Rice dust must be kept out of a gripper frame through the window in its end plate. Please design the cover.

The window is 186 wide and 62 high with rounded corners; its centre is the datum. The plate's outer face is flat and reaches 61 above and 54 below that centre. Two M6 threads lie 105 to either side, 1 above centre. Other covers begin 126 to either side. The cover carries no load beyond a knock from a sack. It comes off for inspection, and its weight counts against the robot's payload. 600 a year.

Nothing here needs shape, only overlap. A flat sheet, 236 × 96, covers the window by 25 at each side, 20 above and 14 below. It stays inside the plate's edges and 8 clear of the neighbouring covers.

I use 2 mm aluminium 5052-H32. It weighs about 0.12 kg, and it can be laser-cut, tumbled to take off the burrs and anodised, with no paint to chip when the cover is removed.

Two 6.6 holes match the threads. They stand 12 outside the window and 13 inside the cover's edge, so the screw heads bear on sheet that is backed by the plate. Two screws are enough for a part without load, and quick to undo. The corners are rounded at 6 for the hands that take it off.

The part in CadQuery (millimetres):

```python
"""End cover. The origin lies 206 above the window's centre, with Y up; the face at Z = 0 lies on the plate."""

import cadquery as cq

CLEAR = {3: 3.4, 4: 4.5, 5: 5.5, 6: 6.6, 8: 9, 10: 11, 12: 13.5, 16: 17.5, 20: 22}
APRON_T = 2

END_COVER_SCREWS = [(-105, -205), (105, -205)]

thickness = APRON_T

result = (
    cq.Workplane("XY", origin=(0, -203, 0))
    .rect(236, 96)
    .extrude(thickness)
    .edges("|Z")
    .fillet(6)
    .faces(">Z")
    .workplane(origin=(0, 0, 0))
    .pushPoints(END_COVER_SCREWS)
    .hole(CLEAR[6])
)
```
